The plastic cap over a robot's elbow is held by four screws in deep holes near its rounded edge. This part fills the hole above each screw, so that dirt and oil don't collect there.

Heights are from the top of the screw's head, along the hole.
- The hole is 7.76 mm across at the head and widens evenly to 8.0 mm at 7 mm up.
- The cap's surface slopes across the hole: it lies at 3.2 mm on the outer side, 7.1 mm in the middle and 9.6 mm on the inner side, in a smooth curve. The filled hole should be flush with it.
- The arm turns over in use, so nothing may fall out.
- Fitters take it out to open the cap, and use it again.
- Oil mist and splashes, 0 to 50 °C.
- Four in each arm, 2,400 a year.

It has to grip a smooth, slightly tapered hole and come out again unharmed. A hard plastic plug would need a close tolerance on both parts; rubber takes up the difference. NBR stands oil, and compression moulding suits so small a solid piece.

The side follows the hole's taper, from 7.46 mm at the foot to about 7.7 mm in the middle of the top. That is 0.3 mm less than the hole all the way up. Two rings round it are 0.5 mm wider than the hole, and they do the gripping. A taper that opens upward works against the grip, which is why I don't leave the fit at zero.

A plain side 0.14 mm wider than the hole would be too little. Moulded rubber of this size varies by about 0.2 mm either way, so the smallest plugs would be 0.06 mm loose and could fall out. The rings of the smallest plugs are still 0.3 mm wider than the hole. The side of the largest is still 0.1 mm narrower. That gap takes some 6 of the 18 mm³ of rubber that their rings push aside. The rest can bulge into the blind hole in the top and the gap round the screw's head, which have 16 and some 30 mm³. The rings are 1 mm wide, measured along the hole, and unbroken. One lies at the foot. The other runs 0.2 mm below the edge of the top and slopes with it, so that dirt and oil stay out of the gap beside the plug. To let the air out, the fitter lays a 0.5 mm nylon line past both rings on the outer side, presses the plug in and then draws the line out.

The foot is flat and rests on the screw's head, which sets the depth. The top is cut to the cap's own curve, so it ends flush without a rim to catch on. This means it fits in one position only, and the fitter turns it until the slope matches.

A flush plug leaves nothing to hold, and the fitter couldn't get it out unharmed. So it has a blind hole in the middle of the top, 2 mm across and 5 mm deep. A 3 mm wood screw turned into that serves as a handle. The blind hole stays open and can hold some 16 mm³ of oil and dirt, against about 350 mm³ in a screw hole without a plug.

CAD program (build123d, mm):

```python
"""Screw plug. Closes a screw hole of the elbow's cap flush"""

import math
from dataclasses import dataclass
from functools import cache
from typing import NamedTuple
from build123d import *

BAND_T = 2
LOOSE = 0.14
SKIRT_WALL = 2
RELIEF = 0.5
CLAMP_NIP = 0.02
BEARING_SHIM = 0.5
SHIM_T, WASHER_T, SPRING_ROOM = 0.2, 0.5, 1  # friction shim, sealing washer, wave spring as fitted
RECESS_DEPTH, CAP_DRAFT, CORE_DRAFT = 3, 0.6, 1.1
BOARD_T = 1.6
BOARD_GAP = 8
SCALE_GAP = 1.4
SCALE_T = 4
SCALE_LIP_ROOM = 1


class Bolts(NamedTuple):
    """A circle of screws."""
    count: int
    m: float
    length: float
    circle: float
    start: float = 0

    @property
    def angles(self):
        return [self.start + 360 * k / self.count for k in range(self.count)]


class Ring(NamedTuple):
    """A bought ring: bearing, seal, stator, rotor, brake."""
    bore: float
    d: float
    width: float
    grams: float = 0


@dataclass(eq=False)
class Rear:
    """Shaft seats, brake, encoders and board outlines. The elbow shares them with the large joints. All"""
    name: str
    front_bearing: Ring
    rear_bearing: Ring
    tube_bearing: Ring
    clip: Ring  # retaining ring behind the rear bearing, as it sits in its groove
    spring: tuple  # wave spring: thickness, free height, newtons as fitted
    shaft_seal: Ring
    tube_seal: Ring
    brake: Ring
    brake_torque: float
    shaft_bore: float
    brake_seat: float
    brake_flats: float
    scale_seat: float
    scale_d: float
    poles: tuple  # master track of the encoder rings: pole pairs, and the pole width that the read head asks
    tube_bore: float
    sleeve_d: float
    plate_d: float
    plate_t: float
    plate_screw_z: float
    plate_screws: Bolts
    wave_screws: Bolts
    brake_screws: Bolts
    pillar_r: float
    pillar: float
    lead_hole: float
    loom_d: float
    grommet: float  # height of the grommet's tongue over the board's underside
    board_d: float
    board_bore: float
    loom_notch: float  # where the board's edge is cut back for the loom
    window: float
    sockets: dict  # x, y and turn of each socket on the drive board


LARGE_REAR = Rear(
    "Large", front_bearing=Ring(50, 65, 7, 52), rear_bearing=Ring(40, 52, 7, 33), tube_bearing=Ring(25, 32, 4, 7), clip=Ring(38.5, 43, 0.8, 1.8),
    spring=(0.6, 2.5, 110), shaft_seal=Ring(50, 62, 5, 11), tube_seal=Ring(25, 32, 4, 3),
    brake=Ring(42, 94, 19, 720), brake_torque=8, shaft_bore=30, brake_seat=39, brake_flats=36, scale_seat=35, scale_d=56, poles=(64, 1.28), tube_bore=22,
    sleeve_d=124, plate_d=117, plate_t=9, plate_screw_z=3.5, plate_screws=Bolts(4, 4, 10, 124, 45), wave_screws=Bolts(4, 4, 12, 40, 45),
    brake_screws=Bolts(3, 4, 25, 85, 30), pillar_r=52.5, pillar=25, lead_hole=10, loom_d=8, grommet=24, board_d=132, board_bore=24, loom_notch=58, window=18,
    sockets={"J1": (38, 12, 0), "J2": (38, 26, 180), "J3": (25, -14, 0), "J4": (25, -30, 0), "J5": (0, 45.2, 0), "J6": (-44, -21, 115), "J7": (-4, -50, 90),
             "J8": (-46, 32, 30), "J9": (40, -16, 0), "J10": (40, -30, 0)})
WRIST_REAR = Rear(
    "Wrist", front_bearing=Ring(30, 37, 4, 8), rear_bearing=Ring(30, 37, 4, 8), tube_bearing=Ring(15, 21, 4, 4), clip=Ring(28.8, 32, 0.55, 0.6),
    spring=(0.4, 1.7, 30), shaft_seal=Ring(30, 37, 3, 2), tube_seal=Ring(15, 19, 3, 1),
    brake=Ring(28, 54, 12, 150), brake_torque=1, shaft_bore=17, brake_seat=27, brake_flats=25, scale_seat=24, scale_d=34, poles=(32, 1.5), tube_bore=12,
    sleeve_d=75, plate_d=70, plate_t=7, plate_screw_z=3, plate_screws=Bolts(4, 3, 8, 75, 10), wave_screws=Bolts(4, 2.5, 8, 24, 45),
    brake_screws=Bolts(3, 2.5, 16, 47, 30), pillar_r=31, pillar=18, lead_hole=6, loom_d=5.4, grommet=11, board_d=86, board_bore=13, loom_notch=39, window=13,
    sockets={"J1": (27, 14, 270), "J2": (-19, 12, 180), "J3": (29, -14, 90), "J4": (-3, -14, 0), "J5": (0, 29, 0), "J6": (-24, -11, 115), "J7": (1, -31, 90),
             "J8": (-27, 23, 30), "J9": (24.5, -27.5, 90), "J10": (-15, -3, 90)})


@dataclass(eq=False)
class Size:
    """One joint size. z runs from the housing's output face to the cap; the branch points along x."""
    name: str
    radius: float
    front: float  # output face to the branch's axis
    top: float  # branch's axis to the top of the cap
    shoulder: float  # rounding of the cap
    rim: float  # branch's axis to the slanted rim
    slant: float
    reach: float  # where the branch becomes round
    crest: float  # flare of the branch into the barrel
    recess: float
    cap_screws: Bolts
    cap_bore: tuple  # counterbore: diameter, depth under the top
    wall: float
    cap_wall: float
    cap_pillars: tuple
    lug: float
    spigot_d: float
    spigot: float
    seam_screws: Bolts
    flange_rim: float
    flange_face: float
    sink: float
    bearing: Ring
    pilot_d: float  # where the drive case grips the outer ring
    output_seal: Ring
    lands: tuple  # the flange bears on the inner ring within the first diameter, the case on the outer ring beyond the second
    bearing_screws: Bolts
    flange_screws: Bolts
    case_flange: float
    case_d: float
    seat: float
    gear_size: int
    ratio: int
    gear: Ring  # cup diameter, rigid ring diameter and width
    gear_grams: tuple  # rigid ring, cup, wave generator
    gear_length: float
    ring_screws: Bolts
    boss: Ring
    boss_z: float
    cup_screws: Bolts
    wave_web: float
    stator: Ring
    rotor: Ring
    stack: float
    motor_torque: float
    amps: float
    rated: float
    peak: float
    speed: float
    rear: Rear

    def __post_init__(self):
        r = self.rear
        self.height = self.front + self.top
        self.band_r = self.radius - BAND_T
        self.collar_r = (self.spigot_d / 2 + self.band_r) / 2
        self.flange_r = self.pilot_d / 2 + SKIRT_WALL
        self.seat_r = self.flange_r + LOOSE / 2
        self.hub_z = self.boss_z - SHIM_T
        self.case_z = self.sink + self.bearing.width
        self.output_seal_z = self.case_z + RELIEF + self.output_seal.width  # its lip's side
        self.seat_z = self.case_z + self.case_flange
        self.wall_z = self.boss_z + self.gear_length  # the bulkhead between gear and motor
        self.shaft_z = self.wall_z - 4
        self.spring_z = self.wall_z + r.shaft_seal.width + 1
        self.front_bearing_z = self.spring_z + SPRING_ROOM
        self.motor_z = self.front_bearing_z + r.front_bearing.width
        self.stator_z = self.motor_z + 1
        self.rotor_z = self.stator_z + (self.stator.width - self.rotor.width) / 2
        self.plate_z = self.stator_z + self.stator.width + 1
        self.brake_z = self.plate_z + r.plate_t
        self.clip_z = self.brake_z + CLAMP_NIP
        self.shim_z = self.clip_z - BEARING_SHIM
        self.rear_bearing_z = self.shim_z - r.rear_bearing.width
        self.reader_z = self.brake_z + r.pillar
        self.motor_scale_z = self.reader_z - SCALE_GAP - SCALE_T
        self.shaft_end = self.motor_scale_z + SCALE_T - (SCALE_LIP_ROOM if r is WRIST_REAR else 0)
        self.tube_bearing_z = self.motor_scale_z - r.tube_bearing.width
        self.output_scale_z = self.reader_z + BOARD_T + SCALE_GAP
        self.board_z = self.reader_z + BOARD_T + BOARD_GAP
        self.cap_screw_z = self.height - self.cap_bore[1]
        self.cap_boss_z = self.cap_screw_z - self.cap_wall


ELBOW = Size(
    "Elbow", radius=88, front=94, top=108, shoulder=38, rim=43.5, slant=31, reach=102, crest=3.5, recess=56, cap_screws=Bolts(4, 4, 10, 152, 45), cap_bore=(7.6, 17),
    wall=6, cap_wall=3, cap_pillars=(20, 85), lug=10, spigot_d=158, spigot=18, seam_screws=Bolts(24, 5, 16, 172, 7.5), flange_rim=12, flange_face=6, sink=3,
    bearing=Ring(108, 168, 20, 1860), pilot_d=164, output_seal=Ring(125, 138, 5, 20), lands=(133, 143),
    bearing_screws=Bolts(12, 5, 30, 156, 15), flange_screws=Bolts(12, 6, 20, 120), case_flange=7, case_d=144, seat=12,
    gear_size=40, ratio=160, gear=Ring(102, 135, 17), gear_grams=(750, 360, 590), gear_length=53, ring_screws=Bolts(16, 6, 25, 120), boss=Ring(32, 64, 13), boss_z=6,
    cup_screws=Bolts(8, 10, 25, 50), wave_web=6, stator=Ring(80, 115, 35, 820), rotor=Ring(58, 78.6, 22, 325), stack=20,
    motor_torque=3, amps=21, rated=360, peak=802, speed=120, rear=LARGE_REAR)
UP = (Align.CENTER, Align.CENTER, Align.MIN)


def crown(size, inset=0):
    """Radius, height and rounding of a joint's skin, or of a surface inside it."""
    return size.radius - inset, size.height - inset, size.shoulder - 0.6 * inset


@cache
def dome(size, inset=0):
    """The cap's outside, or a surface inside it, with its draft."""
    r, top, rounding = crown(size, inset)
    slope = math.tan(math.radians(CORE_DRAFT if inset else CAP_DRAFT))
    side = lambda z: (r + (size.front + size.rim - z) * slope, z)
    lip, floor = size.recess + inset / 2, top - RECESS_DEPTH
    face = [(lip, top), (lip - 1.5 * RECESS_DEPTH, floor), (0, floor)] if size.recess else [(0, top)]
    brow = (lip + 2 if size.recess else r - rounding, top)
    with BuildPart() as body:
        with BuildSketch(Plane.XZ) as section:
            with BuildLine():
                Bezier(side(top - rounding), side(top), brow)
                Polyline(brow, *face, (0, 0), side(0), side(top - rounding))
            make_face()
            for corner in face[:-1]:
                fillet(section.vertices().sort_by_distance((*corner, 0))[0], 1 if inset else 3)
        revolve(axis=Axis.Z)
    return body.part


PLUG_Z = ELBOW.cap_screw_z + WASHER_T + ELBOW.cap_screws.m

HOLE_TAPER = 0.035  # what each millimetre of height adds to the screw hole's diameter
PLAY, SQUEEZE = 0.3, 0.5  # on the diameter: the side is narrower than the hole, its two rings are wider
RING_WIDTH, RING_DROP = 1, 0.2  # the upper ring runs this far below the edge of the top
PULL_D, PULL_DEPTH, TOP_MIDDLE = 2, 5, 7.1  # blind hole for a wood screw that serves as a handle; height of the top's middle


def plug_cone(wider, height=15):
    """Follows the hole's taper up from the screw's head."""
    r = (ELBOW.cap_bore[0] + HOLE_TAPER * (WASHER_T + ELBOW.cap_screws.m) + wider) / 2
    Cone(r, r + HOLE_TAPER * height / 2, height, align=UP)


def trim(drop=0, mode=Mode.INTERSECT):
    """Cuts along the cap's outside, or along the same curve lower down."""
    with Locations((-ELBOW.cap_screws.circle / 2, 0, -PLUG_Z - drop)):
        add(dome(ELBOW), rotation=(0, 0, 90), mode=mode)


with BuildPart() as upper_ring:  # drawn as a full slice; its middle merges with the plug
    plug_cone(SQUEEZE)
    trim(RING_DROP)
    trim(RING_DROP + RING_WIDTH, Mode.SUBTRACT)

with BuildPart() as piece:
    plug_cone(-PLAY)
    trim()
    add(upper_ring.part)
    plug_cone(SQUEEZE, RING_WIDTH)  # ring at the foot
    with Locations((0, 0, TOP_MIDDLE - PULL_DEPTH)):
        Cylinder(PULL_D / 2, 15, align=UP, mode=Mode.SUBTRACT)

result = piece.part
```
